A small six-pole generator at a servo motor's rear measures speed, and a sensor board behind it reads the pole position. Both sit on one carrier, which is turned on the test bench until the timing is right, then locked. z runs rearward from its seat; angles as seen from the rear.

- Motor shield: flat seat 89 mm across, recess 66 mm wide and 2 mm deep, M3 threads on an 82 mm circle at 90, 210 and 330°; 7 mm washers.
- Adjustment: 10° each way.
- Generator core: 61.9 mm across, z 6 to 16, glued in, with a round tab of 4.9 mm centred at radius 30.5 mm, 90°. Its winding, 49 mm across, starts at z 1.4.
- Board and screen: rest at z 22, M3 on a 68 mm circle at 30, 150 and 270°.
- About 100 °C; negligible load.
- 2,000 a year.

The core has to run true to the shaft at every setting, so the carrier turns on a round pilot: 65.91 mm in the 66 mm recess. I turn it from 6061-T6 tube, which makes pilot and core seat concentric and wastes less metal than solid bar, though over half of the tube still goes into chips.

The flange is 3 mm thick and 89 mm across. Three curved slots, 3.4 mm wide, give the 10° each way. With three pole pairs that is 30 electrical degrees.

Behind the flange rises a 74 mm sleeve, 0.5 mm clear of the washers. It is bored to 62 mm down to z 6, where the core lands on a shoulder. Below that a 57 mm bore leaves 4 mm round the winding. A half-round groove takes the core's tab, so core and board keep one angle to each other.

The sleeve's wall is 6 mm. The board's M3 threads sit in its middle, 8 mm deep, with 1.5 mm of metal on either side.

CAD program (build123d, mm):

```python
"""Tacho carrier."""

import math
from build123d import *

PITCH = {2.5: 0.45, 3: 0.5, 4: 0.7, 5: 0.8, 6: 1, 8: 1.25}
CLEARANCE = {3: 3.4, 4: 4.5, 6: 6.6}
drill_point = 140
wide_play = 0.09
well_seat_d = 89
well_pilot_d = 66
well_pilot_len = 2
carrier_d, carrier_len, carrier_flange_t, carrier_bore = 74, 22, 3, 57
timing_circle, timing_angles, timing_swing = 82, (90, 210, 330), 10
tacho_d = 62
tacho_stack_from = 6
tacho_tab_d, tacho_tab_at = 5, (0, 30.5)  # keys each sheet to the carrier, with a tooth under each Hall switch
board_circle = 68
board_angles = (30, 150, 270)
board_depth = 8
carrier_outside = [(well_pilot_d - wide_play, 0.3 - well_pilot_len, "C", 0.4), (well_pilot_d - wide_play, 0), (well_seat_d, 0, "C", 0.3),
                   (well_seat_d, carrier_flange_t, "C", 0.3), (carrier_d, carrier_flange_t), (carrier_d, carrier_len, "C", 0.3)]
carrier_inside = [(tacho_d, carrier_len, "C", 0.4), (tacho_d, tacho_stack_from), (carrier_bore, tacho_stack_from), (carrier_bore, 0.3 - well_pilot_len)]


def lean(angle):
    return math.tan(math.radians(angle))


def on_circle(diameter, angles):
    return [(diameter / 2 * math.cos(math.radians(a)), diameter / 2 * math.sin(math.radians(a))) for a in angles]


def level(z, facing=1):
    """A face square to the axis at z; holes go in against the way it faces."""
    return Plane((0, 0, z), x_dir=(1, 0, 0), z_dir=(0, 0, facing))


def half_section(corners):
    with BuildSketch() as section:
        Polygon(*[(c[0] / 2, c[1]) for c in corners], align=None)
        for d, z, kind, size in (c for c in corners if len(c) == 4):
            corner = section.vertices().sort_by_distance((d / 2, z, 0))[0]
            (chamfer if kind == "C" else fillet)(corner, size)
    return Plane.XZ * section.sketch


def drill_depth(thread, depth):
    return depth + 2 * PITCH[thread]


def blind_hole(diameter, depth):
    with BuildPart() as hole:
        revolve(half_section([(0, 0), (diameter, 0), (diameter, -depth), (0, -depth - diameter / 2 / lean(drill_point / 2))]), Axis.Z)
    return hole.part


def tapped_hole(thread, depth):
    with BuildPart() as hole:
        add(blind_hole(thread - PITCH[thread], drill_depth(thread, depth)))
        Cylinder(thread / 2, depth, align=(Align.CENTER, Align.CENTER, Align.MAX))
    return hole.part


def circles(diameter, places):
    with BuildSketch() as sketch:
        with Locations(places):
            Circle(diameter / 2)
    return sketch.sketch


with BuildPart() as carrier:
    revolve(half_section(carrier_outside + carrier_inside), Axis.Z)
    with BuildSketch():  # the slots let the carrier turn, to time the pole signals
        for angle in timing_angles:
            SlotArc(Edge.make_circle(timing_circle / 2, start_angle=angle - timing_swing, end_angle=angle + timing_swing), CLEARANCE[3])
    extrude(amount=carrier_flange_t, mode=Mode.SUBTRACT)
    extrude(level(tacho_stack_from) * circles(tacho_tab_d, [tacho_tab_at]), carrier_len, mode=Mode.SUBTRACT)
    with Locations(level(carrier_len)), Locations(on_circle(board_circle, board_angles)):
        add(tapped_hole(3, board_depth), mode=Mode.SUBTRACT)

result = carrier.part
```
